- Side hull that steadies a towed survey trimaran. 300 a year; dealers want one stock item for port and starboard.
- Datum: centre of the front crossbar seat. The aft seat is 260 mm behind it, level with it.
- Each crossbar is 25.4 mm wide, ends 28 mm outboard of the datum and is held by one 1/4-20 screw that enters 11 mm.
- A swinging fin pivots on the inboard face, 539 mm aft and 82 mm down, on a 1/4-20 screw that enters 10 mm.
- Waterline about 114 mm below the seats, 88 mm with the heaviest instrument.
- Load: 285 N from the ground, at worst under the hull's outer edge. Knocks from quays and gravel, strong sun, and hot storage, after which a 1/4-20 vent screw on top is opened.
- Room: 120 mm to each side of the centreline; 1,400 mm long.

A closed float that takes knocks suits tough polyethylene, and 300 a year suits rotational moulding: one tool, no seam to bond, an even 3 mm wall.

To serve both sides, the hull is symmetrical where it matters. A fin insert stands in each face, and the outboard one stays empty.

Polyethylene does not hold a thread or glue well, so blind inserts are moulded in. Each has a 32 mm perforated plate that the plastic keys through, so it can neither spin nor pull out easily.

The hull is 1,139 mm long and 154 mm wide. It is widest at a knuckle, where the mould parts; from there the sides lean in both upward and downward, so both halves draw. Flat pads of 76 × 132 mm, sunk 2 mm into the crowned deck's middle and open at the sides, so that water runs off, carry the crossbars on plates. A 4 mm hole under a fifth, open insert on top vents the float when its screw is out.

Alone, the 3 mm deck is too weak for the 285 N under the outer edge. From the crossbar's end to the hull's side it spans about 41 mm; even held fast at both edges, over the pad's 76 mm, it takes 285 × 41 / 2 = 5,800 N mm, which is 51 MPa, and polyethylene yields near 20 MPa. A 6 mm wall would about double the plastic and still not surely do: the hull's side gives too, and with no hold there the deck takes 285 × 41 = 11,700 N mm, which is 26 MPa.

So each crossbar lies on a 3 mm plate of aluminium 6061-T6, 76 × 132 mm, that reaches across the deck. The plates are asked of the frame's designer: two to a hull, each with a 6.8 mm hole in its middle for the crossbar's screw. At the crossbar's end the plate takes at most 285 × (77 − 28) = 14,000 N mm, which is 123 MPa, about half its yield of 240 MPa. The pads run out to about 4 mm from the hull's sides, so that the plastic between takes only 285 × 4 = 1,140 N mm, which is 10 MPa. With their inserts they lie 3 mm below the seats, so that the plates' tops are the seats and keep their level. The crossbars' screws then enter 8 mm, still more than their diameter.

The model, in build123d:

```python
"""Outrigger: x runs aft, y to starboard, z up; the centre of the front crossbar seat is at (0, 0, 170)."""

import math
from functools import cache
from build123d import *

UP = (Align.CENTER, Align.CENTER, Align.MIN)
DOWN = (Align.CENTER, Align.CENTER, Align.MAX)
SIDES = (-1, 1)  # port, starboard
DECK = 170  # the level of the crossbar seats
PLATE_T = 3  # the aluminium plates under the crossbars; their tops are the seats
BAR_PITCH = 260
BARS = (0, BAR_PITCH)
STATIONS = (0.07, 0.16, 0.3, 0.45, 0.6, 0.75, 0.88, 1)
FLOAT_WALL = 3
FLOAT_TAIL = 606
FLOAT_BASE = 15  # the lowest line, under the keel
FLOAT_KNUCKLE = (131, 131, 131, 130, 128, 125, 120, 112, 96)  # height of the parting line at the nose and at each station
FLOAT_LINES = [  # share of the height to the knuckle, nose, half-breadths
    (0, -360, (12, 21, 30, 41, 52, 59, 58, 54)),
    (0.28, -428, (12, 22, 34, 48, 61, 68, 66, 58)),
    (0.55, -478, (13, 24, 38, 54, 67, 73, 71, 60)),
    (0.8, -517, (15, 29, 47, 63, 72, 76, 74, 62)),
    (1, -533, (17, 34, 52, 67, 75, 77, 75, 63)),
]
FLOAT_TUMBLEHOME = 9
FLOAT_DECK = [(-560, 144, 0), (-380, 149, 2500), (-114, 146, 10), (-94, DECK - 1, 14), (338, DECK - 1, 14), (360, 127, 22), (640, 109, 0)]  # x, z, radius
FLOAT_CROWN = 700
FLOAT_KEEL = [(-560, 35), (-40, 27), (640, 46)]
FLOAT_EDGE, FLOAT_CORNER, FLOAT_BILGE = 8, 13, 10
PAD = (76, 132)  # flat seats for the crossbars' plates, out to the hull's sides
PLUG_AT = (105, -28)
FLOAT_INSERT = dict(barrel=13, length=19, tapped=16, plate=32, holes=6)  # moulded in
VENT_INSERT = dict(barrel=11, length=12, tapped=12, plate=30, holes=6)
ANCHOR_T, ANCHOR_HOLE, ANCHOR_SKIN = 1.5, 6, 2.6  # an insert's perforated plate, and the plastic over it
VENT_HOLE = 4
FIN_X, FIN_Z = 539, 88


def hull_line(nose, breadths, tail, heights):
    """A fair curve from the port quarter round the bow to the starboard quarter."""
    side = [Vector(nose + u * u * (tail - nose), y, z) for u, y, z in zip(STATIONS, breadths, heights[1:])]
    points = [*(Vector(p.X, -p.Y, p.Z) for p in side[::-1]), Vector(nose, 0, heights[0]), *side]
    return Edge.make_spline(points, parameters=[*(-u for u in STATIONS[::-1]), 0, *STATIONS])


def level(z):
    return [z] * (len(STATIONS) + 1)


def leaning(nose, breadths, tail, heights, top, angle):
    """The line at height top of a side that leans in by angle from the given line."""
    inset = [(top - z) * math.tan(math.radians(angle)) for z in heights]
    narrow = [y - d * min(1, 0.15 + 3 * u) for y, d, u in zip(breadths, inset[1:], STATIONS)]
    return hull_line(nose + inset[0], narrow, tail, level(top))


def inside(lines, wall, count):
    """Lines of the surface that lies one wall inside the loft through these."""
    if not wall:
        return lines
    skin = Shell.make_loft([Wire([line]) for line in lines]).face()
    inward = -wall * math.copysign(1, skin.normal_at(0.9, 0.5).Y * skin.position_at(0.9, 0.5).Y)
    around = [0.5 + 0.5 * math.copysign(abs(k / 14) ** 1.4, k) for k in range(-14, 15)]

    def point(u, v):
        n = skin.normal_at(u, v)
        return skin.position_at(u, v) + Vector(n.X, n.Y, 0) * (inward / (1 - n.Z**2))

    return [Edge.make_spline([point(u, k / (count - 1)) for u in around], parameters=around) for k in range(count)]


def shut(line, corner):
    """A hull line closed by the transom and its two round corners."""
    edges, ends = [line], []
    for start, way in ((line @ 0, line % 0), (line @ 1, line % 1)):
        apex = start + way * (corner / way.X)
        end = apex - Vector(0, math.copysign(corner, apex.Y), 0)
        edges.append(Edge.make_bezier(start, start + (apex - start) * 0.55, end + (apex - end) * 0.55, end))
        ends.append(end)
    return Wire([*edges, Edge.make_line(*ends)])


def planked(corner, *strakes):
    """The solid within lofts through each set of lines."""
    rings = [[shut(line, corner) for line in lines] for lines in strakes]
    sides = [face for lines in rings for face in Shell.make_loft(lines).faces()]
    return Solid(Shell([Face(rings[0][0]), *sides, Face(rings[-1][-1])]))


def creases(part, where=lambda p: True):
    """The sharp edges of a part whose middle passes the test."""
    faces = {}
    for face in part.faces():
        for edge in face.edges():
            faces.setdefault(edge, []).append(face)
    return [e for e, f in faces.items() if len(f) == 2 and where(e @ 0.5) and f[0].normal_at(e @ 0.5).dot(f[1].normal_at(e @ 0.5)) < 0.5]


@cache
def float_body(wall=0):
    """The outrigger's outer form, or with a wall the room inside it."""
    tail = FLOAT_TAIL - FLOAT_CORNER
    lines = [hull_line(nose, breadths, tail - 3 * (1 - share), [FLOAT_BASE + share * (z - FLOAT_BASE) for z in FLOAT_KNUCKLE]) for share, nose, breadths in FLOAT_LINES]
    top = leaning(*FLOAT_LINES[-1][1:], tail - 8, FLOAT_KNUCKLE, DECK + 5, FLOAT_TUMBLEHOME)
    lower = inside(lines, wall, 7)
    with BuildPart() as body:
        add(planked(FLOAT_CORNER - wall, lower, [lower[-1], inside([lines[-1], top], wall, 2)[-1]]))
        with BuildSketch(Plane.XZ) as sky:  # the stepped, crowned deck
            Polygon(*[(x, z) for x, z, _ in FLOAT_DECK], (FLOAT_DECK[-1][0], DECK + 40), (FLOAT_DECK[0][0], DECK + 40), align=None)
            for x, z, radius in FLOAT_DECK[1:-1]:
                fillet(sky.vertices().sort_by_distance((x, z, 0))[0], radius)
            if wall:
                offset(amount=wall)
        crown = Axis((0, 0, DECK - FLOAT_CROWN), (1, 0, 0))
        revolve(sky.sketch.rotate(crown, -15), crown, 30, mode=Mode.SUBTRACT)
        with BuildSketch(Plane.XZ) as sea:  # the rocker of the keel
            with BuildLine():
                keel = ThreePointArc(*[(x, z + wall) for x, z in FLOAT_KEEL])
                Polyline(keel @ 1, (FLOAT_KEEL[-1][0], 0), (FLOAT_KEEL[0][0], 0), keel @ 0)
            make_face()
        extrude(sea.sketch, amount=100, both=True, mode=Mode.SUBTRACT)
        fillet(creases(body.part, lambda p: p.Z > 90 and abs(p.Y) > 20), FLOAT_EDGE - wall)
        fillet(creases(body.part, lambda p: p.Z < 60), FLOAT_BILGE - wall)
    return body.part


@cache
def float_spot(start, way):
    """The plane that touches the outrigger where a ray from inside leaves it."""
    point, normal = max(float_body().find_intersection_points(Axis(start, way)), key=lambda hit: hit[0].dot(Vector(way)))
    return Plane(point, x_dir=Vector(1, 0, 0) - normal * normal.X, z_dir=normal)


def fin_spot(face):
    return float_spot((FIN_X, 0, FIN_Z), (0, face, 0))


def plug_spot():
    return float_spot((*PLUG_AT, FIN_Z), (0, 0, 1))


def insert_spots():
    """Both faces take a fin, so that one mould serves both sides."""
    return [*(Plane((x, 0, DECK - PLATE_T)) for x in BARS), *(fin_spot(s) for s in SIDES)]


@cache
def float_form(wall=0):
    """The body with the crossbars' pads."""
    with BuildPart() as form:
        add(float_body(wall))
        for x in BARS:
            for drop, grown in ((11, 1 - wall), (0, -wall)):  # the foot lies within the deck's rounded edges
                with BuildSketch(Plane((x, 0, DECK - wall - drop))):
                    RectangleRounded(PAD[0] + 2 * grown, PAD[1] + 2 * grown, 8 + grown)
            loft()
            half, floor = PAD[0] / 2 + 2 + wall / 2, DECK - PLATE_T - wall
            with BuildSketch(Plane.XZ):  # pad and deck are cut down to make room for the plate
                Polygon((x - half, floor), (x + half, floor), (x + half + 9, floor + 9), (x - half - 9, floor + 9), align=None)
            extrude(amount=100, both=True, mode=Mode.SUBTRACT)
    return form.part


def insert_blank(size):
    """A barrel on a perforated plate, which lies behind the wall; z = 0 is the mould's face."""
    with BuildPart() as blank:
        with Locations((0, 0, -FLOAT_WALL)):
            Cylinder(size["plate"] / 2, ANCHOR_T, align=DOWN)
        with PolarLocations((size["plate"] + size["barrel"]) / 4, size["holes"]):
            Hole(ANCHOR_HOLE / 2)
        Cylinder(size["barrel"] / 2, size["length"], align=DOWN)
    return blank.part


def insert_stub(size):
    """An insert with the seat that it is bolted to in the mould."""
    with BuildPart() as stub:
        add(insert_blank(size))
        Cylinder(size["barrel"] / 2, 1, align=UP)
    return stub.part


def insert_boss(size):
    """The plastic that melts onto an insert and keys through its plate."""
    with BuildPart() as boss:
        with Locations((0, 0, -FLOAT_WALL / 2)):
            Cylinder(size["barrel"] / 2 + ANCHOR_SKIN, size["length"] + ANCHOR_SKIN - FLOAT_WALL / 2, align=DOWN)
            Cylinder(size["plate"] / 2 + ANCHOR_SKIN, ANCHOR_T + ANCHOR_SKIN + FLOAT_WALL / 2, align=DOWN)
        fillet([face.outer_wire().edge() for face in boss.faces().filter_by(Axis.Z).sort_by(Axis.Z)[:2]], ANCHOR_SKIN)
    return boss.part


def float_inserts():
    return [*((spot, FLOAT_INSERT) for spot in insert_spots()), (plug_spot(), VENT_INSERT)]


with BuildPart() as hull:
    add(float_form())
    add(float_form(FLOAT_WALL), mode=Mode.SUBTRACT)
    add([spot.location * insert_boss(size) for spot, size in float_inserts()])
    add([spot.location * insert_stub(size) for spot, size in float_inserts()], mode=Mode.SUBTRACT)
    with Locations(plug_spot()):
        Hole(VENT_HOLE / 2, VENT_INSERT["length"] + 2 * FLOAT_WALL)

result = hull.part
```
